Through the hollow slewing joint of a robot, this part leads a 35 mm bundle of cables and keeps the joint's grease away from them. From its seat upward, it stands in an 84 mm H7 recess, 11 deep, over a 48 mm opening, with four M5 threads on a 68 circle at 45° and a grease outlet 35 mm to the rear. A gear with a 53 mm bore turns round it from 57 to 129 mm up, and a 50 mm lip seal runs on it from 133 to 141 mm, at up to 170°/s. A rubber boot leaves room up to 170 mm. Connector modules of 34 × 15 mm must pass it, also with a 1.5 mm thick grommet in its mouth. The yearly need is 300.

The seal fixes the outside at 50 mm and the modules, 37 mm across their corners, set the least bore. A bore of 44 leaves 41 inside the grommet and a 3 mm wall. C45 steel, turned and blackened, suits the lip, which at 170°/s slides at only 0.07 m/s. But turning leaves a fine helix, which carries grease past the lip when the joint slews one way, so the track from 130 to 144 mm up must be plunge-ground to Ra 0.2 to 0.8 µm before it is blackened.

The tube is 160 mm long, so its mouth stands 19 mm above the seal and below the boot. A flange 5 mm thick takes the four screws. It is 0.08 mm smaller than its recess, which centres the tube within 0.06 mm, and the seal's lip follows that. The seal cannot centre the tube itself, as the gear covers the screws before the seal reaches the mouth.

An O-ring groove of 55 mm mean diameter in the flange's underside lies between the opening and the screws. A 7 mm hole outside that groove lets old grease down to the outlet. Both ends of the bore are chamfered for the cables. Outside, the last 5 mm of the mouth taper to 46.5 mm, which leads the seal's lip on as it comes down over the tube. A chamfer of 0.7 mm would narrow the mouth only to 48.6 mm, about the width of the free lip, which could catch on it. The bore's chamfer at the mouth is only 0.5 mm, which leaves an edge 0.75 mm wide.

The part in CadQuery (millimetres):

```python
"""J1 cable tube."""

import cadquery as cq

CLEARANCE = {3: 3.4, 4: 4.5, 5: 5.5, 6: 6.6, 8: 9, 10: 11, 12: 13.5, 16: 18}
GROOVE_WIDE = 3
GROOVE_DEEP = 1.6
PLAY = 0.02  # off the diameter of a pilot or a shaft that slides into its seat
EDGE_BREAK = 0.5

J1_TUBE, J1_TUBE_BORE, J1_TUBE_FLANGE, J1_TUBE_FOOT, J1_TUBE_TOP = 50, 44, (84, 5), 324, 484
J1_TUBE_SEAL = 55
J1_TUBE_HOLES = 68, 4, 45  # pitch circle, count, start angle
J1_OUTLET = (0, 35)

TUBE_PLAY = 0.08  # off the diameter of a cable tube's flange, in its recess
TUBE_LEAD = (3.5, 5)  # the taper that leads the lip seal onto a cable tube's mouth: off the diameter, long


def tube_profile(across, inside, flange, long):
    r, (wide, thick) = (across - PLAY) / 2, flange
    return [(inside / 2 + 1, 0), (wide / 2 - 0.5, 0), ((wide - TUBE_PLAY) / 2, 0.5), ((wide - TUBE_PLAY) / 2, thick), (r, thick), (r, long - TUBE_LEAD[1]), ((across - TUBE_LEAD[0]) / 2, long),
            (inside / 2 + EDGE_BREAK, long), (inside / 2, long - EDGE_BREAK), (inside / 2, 1)]


J1_TUBE_PROFILE = tube_profile(J1_TUBE, J1_TUBE_BORE, J1_TUBE_FLANGE, J1_TUBE_TOP - J1_TUBE_FOOT)

tube = cq.Workplane("XZ").polyline(J1_TUBE_PROFILE).close().revolve(360, (0, 0, 0), (0, 1, 0))

# seal groove
groove = (
    cq.Workplane("XY")
    .circle((J1_TUBE_SEAL + GROOVE_WIDE) / 2)
    .circle((J1_TUBE_SEAL - GROOVE_WIDE) / 2)
    .extrude(GROOVE_DEEP)
)

# flange holes
across, count, start = J1_TUBE_HOLES
flange_holes = (
    cq.Workplane("XY")
    .polarArray(across / 2, start, 360, count)
    .circle(CLEARANCE[5] / 2)
    .extrude(J1_TUBE_FLANGE[1])
)

# grease way
grease_way = cq.Workplane("XY").center(*J1_OUTLET).circle(7 / 2).extrude(J1_TUBE_FLANGE[1])

result = tube.cut(groove).cut(flange_holes).cut(grease_way)
```
